This is a folding blade for a drone rotor that turns anticlockwise seen from above; two make a propeller 584 mm across with 224 mm pitch, and 12,000 blades are needed a year. It swings on an upright steel bush just under 8 mm in diameter, 22 mm from the shaft, between two washers 8 mm apart, the upper one pressed down by a wave washer that lets it rise 0.3 mm, and a block on the hub stands 9.1 mm from the pivot's centre. The rotor hovers at 4,000 rpm; at 6,500 rpm it lifts with 115 N, half on each blade. It works in rain, spray and dust.

A twisted aerofoil at 12,000 a year is a moulding job, and partly aromatic nylon with 50% glass fibre (PA66+PA6I/X-GF50) gives it the strength and stiffness that plain nylon lacks, and keeps most of both when wet. It costs more than ordinary glass-filled nylon.

The root is a round eye of 9 mm radius and 8 mm thickness, as the hub allows, with an 8.2 mm hole that turns freely. A shank of 17 x 4.5 mm leaves it through a 1 mm radius and widens into the aerofoil without a step.

Full pitch begins 60 mm from the pivot. There the blade is 52 mm wide and set at about 23°; at the tip it is 19 mm wide and set at 7°, so that every section from there outward advances by the same 224 mm per turn. Thickness falls from 4.8 to 2 mm, which keeps mass near the shaft. The edges end in 1 mm lands that the mould can fill.

At 6,500 rpm a blade of about 45 g pulls with some 2.7 kN, or 35 MPa in the shank. Lift adds bending; I estimate peaks of 107 MPa at the root radius and 135 MPa at the edge of the eye's hole. These are the weak spots, and need an overspeed test. Ordinary nylon with 30% glass is lighter and would pull with only 2.4 kN, which makes 120 MPa at the edge of the hole; but wet from rain and spray it breaks at about 110 MPa, some 10 MPa too little, and the washers leave no room for a thicker root. The partly aromatic nylon breaks at about 180 MPa when wet: 180 / 135 = 1.3 times the peak at the hole, and 180 / 107 = 1.7 times that at the root radius. The hub's designer is asked to reckon with 2.7 kN from each blade on the bush and its screw.

CAD program (build123d, mm):

```python
"""Propeller blade CCW."""

import functools
import math
from build123d import *

PROP_D, PROP_PITCH = 584, 224
PIVOT_X = 22
ROOT_R = 9
ROOT_T = 8  # all that the washers allow: the eye needs partly aromatic nylon with 50% glass
ROOT_COVE = 1
EYE_D = 8.2
SHANK = (8.5, -8.5, 0, 4.5, 4.3)  # leading y, trailing y, share of the pitch, thickness, land at both edges
BLADE_LAND = 1
BLADE = [(-2 * ROOT_R, *SHANK), (12, *SHANK), (24, 11, -13, 0.2, 4.8, 3), (42, 13.5, -27, 0.65, 4.8, 1.2),  # x, then as for the shank
         (60, 14, -38, 1, 4.6, BLADE_LAND), (80, 14, -37.5, 1, 4.4, BLADE_LAND), (130, 12, -31, 1, 3.8, BLADE_LAND),
         (200, 9, -22, 1, 2.9, BLADE_LAND), (PROP_D / 2 - PIVOT_X, 6, -13, 1, 2, BLADE_LAND)]


def even_rows(rows, count):
    """Rows at even steps: a loft through uneven ones bulges."""
    for k in range(count + 1):
        x = rows[0][0] + (rows[-1][0] - rows[0][0]) * k / count
        a, b = next(pair for pair in zip(rows, rows[1:]) if x <= pair[1][0])
        yield [u + (v - u) * (x - a[0]) / (b[0] - a[0]) for u, v in zip(a, b)]


def blade_slope(x, share):
    return share * PROP_PITCH / (2 * math.pi * (x + PIVOT_X))


def blade_rows(count=36):
    return even_rows(BLADE, count)


def blade_section(x, lead, trail, share, thickness, land):
    """An aerofoil that is symmetric at the root and nearly flat underneath where it has its full pitch."""
    slope, body, above = blade_slope(x, share), thickness - land, 0.5 + 0.45 * share
    foil = [(lead + (trail - lead) * chord, full) for chord, full in ((0, 0), (0.1, 0.65), (0.33, 1), (0.7, 0.62), (1, 0))]
    upper = [(y, y * slope + land / 2 + full * body * above) for y, full in foil]
    lower = [(y, y * slope - land / 2 - full * body * (1 - above)) for y, full in foil]
    with BuildSketch(Plane.YZ.offset(x), mode=Mode.PRIVATE) as sketch:
        with BuildLine():
            Spline(*upper)
            Line(upper[-1], lower[-1])
            Spline(*reversed(lower))
            Line(lower[0], upper[0])
        make_face()
    return sketch.sketch


@functools.cache
def make_propeller_blade_ccw():
    with BuildPart() as part:
        loft([blade_section(*row) for row in blade_rows()])  # the shank runs into the aerofoil without a notch
        split(bisect_by=Plane.YZ)
        Cylinder(ROOT_R, ROOT_T)
        fillet(part.edges(Select.NEW), ROOT_COVE)
        Hole(EYE_D / 2)
    return part.part


result = make_propeller_blade_ccw()
```
